A lift's control needs a signal at the top and another at the bottom of the stroke. Two inductive sensors look at the crankshaft, and each needs something to see once per turn.

- The shaft is 36 mm in diameter. For each sensor it has a hole 3.6 mm wide and 2 mm deep that marks the angle. At the moment of the signal this hole lies 90° from the sensor.
- The sensors are M12, flush, with a 2 mm range for steel. Their faces stand 41 mm from the shaft's axis, and they are 28 mm apart along the shaft.
- Each sensor must see only its own target, and nothing during the rest of the turn.
- The signal should come within about 2 mm of the stroke's end. There the crank, with a 75 mm throw, still has at least 11° to go.
- The target must be fixed without special tools, and must not slip.
- Two per lift, 600 a year.

Inductive sensors see mild steel best, so the flag is S235, laser-cut from 10 mm plate and zinc plated. That thickness covers most of the 12 mm sensor face and leaves 2.5 mm on each side of an M5 thread. With sensors 28 mm apart, 18 mm stays free between the two flags.

A ring of 52 mm with a 36.5 mm bore slides over the shaft. One lobe reaches out to a radius of 40 mm, which leaves a 1 mm gap, half the sensor's range. The rest of the ring stays 15 mm away and gives no signal.

The lobe is 16 mm wide. At 40 mm radius that is about 23°, or 11° each side of the dead centre, which suits the 2 mm asked for.

An M5 thread runs through the ring at 90° to the lobe. A dog-point screw in it enters the shaft's hole, so the flag cannot slip. It also fits turned over, though: the lobe then stands 180° off, and the signal comes at the wrong end of the stroke. So the laser etches a 5 mm letter C, for chain wheel, on the lobe, on the face from which the thread lies 90° anticlockwise from the lobe. At 0.2 mm deep it stays legible under the zinc. Both flags go on with the letter towards the chain wheel.

The part in CadQuery (millimetres):

```python
"""Flag."""

import cadquery as cq

SHAFT_MID_D = 36
FLAG_D = 52
FLAG_R = 40
FLAG_W = 16
FLAG_T = 10
MARK_X = 33  # middle of the letter on the lobe
MARK_W = 4
MARK_H = 5
MARK_LINE = 0.8
MARK_DEPTH = 0.2

lobe = (
    cq.Workplane("XY")
    .box(2 * FLAG_R, FLAG_W, FLAG_T, centered=(False, True, False))
    .intersect(cq.Workplane("XY").circle(FLAG_R).extrude(FLAG_T))
)
bore = cq.Workplane("XY").circle(SHAFT_MID_D / 2 + 0.25).extrude(FLAG_T)
flag = cq.Workplane("XY").circle(FLAG_D / 2).extrude(FLAG_T).union(lobe).cut(bore)

# a letter C: this face goes towards the chain wheel
top = cq.Workplane("XY", origin=(0, 0, FLAG_T))
mark = (
    top.center(MARK_X, 0)
    .rect(MARK_W, MARK_H)
    .extrude(-MARK_DEPTH)
    .cut(
        top.center(MARK_X + MARK_LINE, 0)
        .rect(MARK_W, MARK_H - 2 * MARK_LINE)
        .extrude(-MARK_DEPTH)
    )
)
flag = flag.cut(mark)

screw = cq.Workplane("XZ", origin=(0, 0, FLAG_T / 2)).circle(2.5).extrude(-FLAG_D)  # M5 set screw
flag = flag.cut(screw)

result = flag
```
